This short line feeds a thruster motor from its valve. It must cross the rim of the open duct that the motor stands in.

Datum: tube end in the valve box fitting. x points toward the duct, y toward the hinge, z away from the deck.

The box fitting opens along (0.97, 0, 0.23). The motor's banjo takes the other end at (221, -151, 72), entered along (0.82, -0.50, -0.29). Both are for 8 mm tube and grip 10 mm. The duct's mouth is a circle of 400 mm outside diameter, centred at (300, -151, 17), facing along (0, -0.5, 0.87); keep 30 mm off its rim, because the jet leaves there.

It carries 20 l/min of ISO VG 15 oil, one way, at up to 210 bar. The vehicle works in the sea. Build rate: 6 a year.

Both end directions are fixed, so I extend them and join them with one slanting leg. That takes only two bends, at (41, 0, 10) and (95, -74, 116), both of 16 mm radius.

The last leg lies parallel to the duct's mouth, with its axis 47 mm above it, so the tube passes the rim with 43 mm to spare. About 33 mm at the start and over 140 mm at the end stay straight for the fittings.

Stainless tube of 8 x 1 mm in 316 carries 210 bar at 84 MPa of hoop stress. The flow is fast for a 6 mm bore, 11.8 m/s. Over a third of a metre that costs about 1.3 bar plus the bends, which I accept to keep the size that both fittings take.

The part in FreeCAD (millimetres):

```python
"""Upper thruster pipe."""

import FreeCAD as App
import Part
from FreeCAD import Vector
from math import radians, sin, tan

DECK_TOP = 270
ROOF_SLOPE = 13.5
ROOF_APEX = 253
DUCT_Y = 184
DUCT_Z = 521
DUCT_TILT = 30
MOTOR_FACE = -122
MOTOR_H = 104
RISER_AT, RISER_L, BANJO_H, BANJO_RING, BANJO_REACH, BANJO_TURNS = [(58, -13), (58, 13)], 56, 16, 1.5, 36, (12, 35)
BOX_X = 433
BOX_Y = 300
BOX_L = 270
BOSS_PROUD = 0.5
LEVEL_A = 51
THRUST_VALVE = (-80, 35)
PIPE_D = 8
PIPE_WALL = 1
PIPE_BEND = 16
FITTING_L = 24
PIPE_GRIP = 10

DUCT = App.Placement(Vector(0, DUCT_Y, DUCT_Z), App.Rotation(Vector(1, 0, 0), DUCT_TILT))
ROOF = App.Placement(
    Vector(BOX_X, BOX_Y, DECK_TOP + ROOF_APEX - BOX_X * tan(radians(ROOF_SLOPE))),
    App.Rotation(Vector(0, 1, 0), ROOF_SLOPE),
)
BANJO_Z = MOTOR_FACE + MOTOR_H + RISER_L + BANJO_RING
BANJOS = [
    DUCT * App.Placement(Vector(x, y, BANJO_Z + BANJO_H / 2), App.Rotation(Vector(0, 0, 1), turn))
    for (x, y), turn in zip(RISER_AT, BANJO_TURNS)
]


def from_port(length):
    """A pipe's end in its fitting on the valve box, and its first corner."""
    return [
        ROOF.multVec(Vector(-BOX_L / 2 - out, THRUST_VALVE[1], LEVEL_A + BOSS_PROUD))
        for out in (FITTING_L - PIPE_GRIP, length)
    ]


def to_banjo(index, length):
    return [BANJOS[index].multVec(Vector(x, 0, 0)) for x in (length, BANJO_REACH - PIPE_GRIP)]


def bent(corners, radius, d, wall):
    """Tube bent through these corners."""
    edges = []
    start = corners[0]
    for before, corner, after in zip(corners, corners[1:], corners[2:]):
        back = (before - corner).normalize()
        ahead = (after - corner).normalize()
        half = back.getAngle(ahead) / 2
        setback = radius / tan(half)
        arc_start = corner + back * setback
        arc_mid = corner + (back + ahead).normalize() * (radius / sin(half) - radius)
        arc_end = corner + ahead * setback
        edges.append(Part.LineSegment(start, arc_start).toShape())
        edges.append(Part.Arc(arc_start, arc_mid, arc_end).toShape())
        start = arc_end
    edges.append(Part.LineSegment(start, corners[-1]).toShape())
    path = Part.Wire(edges)

    def rod(r):
        circle = Part.Circle(corners[0], corners[1] - corners[0], r)
        return path.makePipeShell([Part.Wire([circle.toShape()])], True, False)

    return rod(d / 2).cut(rod(d / 2 - wall))


def make_thruster_pipe():
    """A pipe from its end in the valve box."""
    corners = [*from_port(56), *to_banjo(1, 180)]
    local = [p - corners[0] for p in corners]
    mirrored = [Vector(-p.x, p.y, p.z) for p in local]
    return bent(mirrored, PIPE_BEND, PIPE_D, PIPE_WALL)


result = make_thruster_pipe()
Part.show(result)
```
